Needed: the upper fork of a universal joint that drives a robot's tool axis. The cross is a block 18.6 mm wide; two of its pins run in sealed needle cups, 10 mm in diameter and 6.5 long, which this piece must hold on a common axis. Measured up from the cross's centre, the driving stub is a 12.97 mm hexagon from 17.5 to 35.5 mm, ending at a flange. One flat has a notch 4 mm wide at 27 mm, its floor 5.2 mm from the axis. The fork must come off with one screw, leave no play, and not slip off in use. The shaft below leans up to 43° at work and 48° at the robot's stops. The stub gives 25 N m peak, which becomes up to 34 N m in the plane of the cross. Yearly need is 100.

The cups are thin and pressed in, so they need a stiff, hard-wearing seat. I use 42CrMo4, turned to a 32 mm barrel and then forked, with nickel plating.

The gap between the ears is 19 mm, 0.2 clear of the block on each side. That leaves each ear 6.5 mm thick, just the length of a cup. The ears are 14 mm wide, and the joint can bend 53°.

On cups 25.5 mm apart, 34 N m makes 1.33 kN. At the gap's floor, 17 mm from the pins, an ear's modulus is about 180 mm³, which gives 125 MPa.

The 13 mm hexagon runs right through, so all 18 mm of the stub bear; at 25 N m that is about 50 MPa. A 2 mm slit, with a cross slit at its foot, frees the hub so that one M4 screw can draw it shut and take out the play. The screw lies in the stub's notch, 7.5 mm off the axis, and so locks the yoke endways too.

The part in FreeCAD (millimetres):

```python
"""Drive yoke. Its hexagon runs right through; at 25 N m the flats bear 50 MPa."""

import math

import FreeCAD as App
import Part
from FreeCAD import Vector

LEAD = 0.5
SHELF_TOP = 65
TOOL_FACE = -19.5
STUB_FLANGE_T = 10
YOKE_D, YOKE_GAP, YOKE_EAR, YOKE_FLOOR, YOKE_FILLET, GAP_FILLET = 32, 19, 14, 17, 4.5, 3  # a joint bends 53 degrees
CLAMP_D, CLAMP_TAPER, CLAMP_SLIT, CROSS_SLIT, CLAMP_SLIT_Z = 27.5, (19.5, 21), 2, 1.5, 21
CLAMP_SCREW, CLAMP_SEAT, CLAMP_SINK, CLAMP_THREAD_X = (-7.5, 27), 7, 7.4, -4.5
HEXAGON = 13
DRIVE_YOKE_END = SHELF_TOP + TOOL_FACE - STUB_FLANGE_T
CROSS_CUP = (6.02, 10, 6.5)
TUBE_YOKE_END = 55
CLEAR = {2.5: 2.9, 3: 3.4, 4: 4.5, 5: 5.5, 6: 6.6, 8: 9, 12: 13.5}

X, Y, Z = Vector(1, 0, 0), Vector(0, 1, 0), Vector(0, 0, 1)


def line(a, b):
    return Part.LineSegment(a, b).toShape()


def arc(a, b, c):
    return Part.Arc(a, b, c).toShape()


def lead_in(d, z, size=LEAD):
    """A 45 degree cone that is d wide at a depth of size, and runs on into the bore."""
    return Part.makeCone(d / 2 - size, d / 2 + size, 2 * size, Vector(0, 0, z - 2 * size))


def hexagon(across, z):
    r = across / 2 / math.cos(math.radians(30))
    points = [Vector(r * math.cos(math.radians(a)), r * math.sin(math.radians(a)), z) for a in range(0, 360, 60)]
    return Part.Face(Part.makePolygon(points + points[:1]))


def hex_socket(key, z, depth):
    return hexagon(key, z - depth).extrude(Z * depth)


def ear_outline():
    """A yoke seen along its pins."""
    r, f, w = YOKE_EAR / 2, YOKE_FILLET, YOKE_D / 2 + 2
    top = YOKE_FLOOR + TUBE_YOKE_END
    m = f * (1 - math.sqrt(0.5))

    def p(y, z):
        return Vector(0, y, z)

    return Part.Face(Part.Wire([
        arc(p(-r, 0), p(0, -r), p(r, 0)),
        line(p(r, 0), p(r, YOKE_FLOOR - f)),
        arc(p(r, YOKE_FLOOR - f), p(r + m, YOKE_FLOOR - m), p(r + f, YOKE_FLOOR)),
        line(p(r + f, YOKE_FLOOR), p(w, YOKE_FLOOR)),
        line(p(w, YOKE_FLOOR), p(w, top)),
        line(p(w, top), p(-w, top)),
        line(p(-w, top), p(-w, YOKE_FLOOR)),
        line(p(-w, YOKE_FLOOR), p(-r - f, YOKE_FLOOR)),
        arc(p(-r - f, YOKE_FLOOR), p(-r - m, YOKE_FLOOR - m), p(-r, YOKE_FLOOR - f)),
        line(p(-r, YOKE_FLOOR - f), p(-r, 0)),
    ]))


def gap_outline():
    """The room between a yoke's ears."""
    w, f = YOKE_GAP / 2, GAP_FILLET
    low = YOKE_FLOOR - 40
    m = f * (1 - math.sqrt(0.5))

    def p(x, z):
        return Vector(x, 0, z)

    return Part.Face(Part.Wire([
        line(p(-w, low), p(w, low)),
        line(p(w, low), p(w, YOKE_FLOOR - f)),
        arc(p(w, YOKE_FLOOR - f), p(w - m, YOKE_FLOOR - m), p(w - f, YOKE_FLOOR)),
        line(p(w - f, YOKE_FLOOR), p(-w + f, YOKE_FLOOR)),
        arc(p(-w + f, YOKE_FLOOR), p(-w + m, YOKE_FLOOR - m), p(-w, YOKE_FLOOR - f)),
        line(p(-w, YOKE_FLOOR - f), p(-w, low)),
    ]))


def fork(blank):
    """Cuts two ears from a yoke's blank, with their bores along X."""
    ears = ear_outline().translated(X * -YOKE_D).extrude(X * (2 * YOKE_D))
    gap = gap_outline().translated(Y * -YOKE_D).extrude(Y * (2 * YOKE_D))
    bore = Part.makeCylinder(CROSS_CUP[1] / 2, 2 * YOKE_D, Vector(-YOKE_D, 0, 0), X)
    return blank.common(ears).cut(gap).cut(bore)


def yoke_blank(hub, taper, end, bore):
    """Turned: the barrel that the ears are cut from, and a hub with its lead-in."""
    tip = -YOKE_EAR / 2 - LEAD
    barrel = Part.makeCylinder(YOKE_D / 2, taper[0] - tip, Vector(0, 0, tip))
    shoulder = Part.makeCone(YOKE_D / 2, hub / 2, taper[1] - taper[0], Vector(0, 0, taper[0]))
    neck = Part.makeCylinder(hub / 2, end - taper[1], Vector(0, 0, taper[1]))
    blank = barrel.multiFuse([shoulder, neck]).removeSplitter()
    return blank.cut(lead_in(bore, end))


def clamp(hub):
    """Slits a hub to its axis, and gives it the screw that draws it shut on the hexagon."""
    slit = Part.makeBox(CLAMP_SLIT, YOKE_D, YOKE_D, Vector(-CLAMP_SLIT / 2, -YOKE_D, CLAMP_SLIT_Z))
    cross_slit = Part.makeBox(YOKE_D, YOKE_D, CROSS_SLIT, Vector(-YOKE_D / 2, -YOKE_D, CLAMP_SLIT_Z))
    thread = Part.makeCylinder(4 / 2, 2 * YOKE_D, Vector(-YOKE_D, *CLAMP_SCREW), X)
    clearance = Part.makeCylinder(CLEAR[4] / 2, CLAMP_SEAT - CLAMP_THREAD_X, Vector(CLAMP_THREAD_X, *CLAMP_SCREW), X)
    sink = Part.makeCylinder(CLAMP_SINK / 2, CLAMP_D / 2, Vector(CLAMP_SEAT, *CLAMP_SCREW), X)
    for tool in (slit, cross_slit, thread, clearance, sink):
        hub = hub.cut(tool)
    return hub


yoke = fork(yoke_blank(CLAMP_D, CLAMP_TAPER, DRIVE_YOKE_END, HEXAGON))
yoke = yoke.cut(hex_socket(HEXAGON, DRIVE_YOKE_END, DRIVE_YOKE_END))
yoke = clamp(yoke)

result = yoke.removeSplitter()
Part.show(result)
```
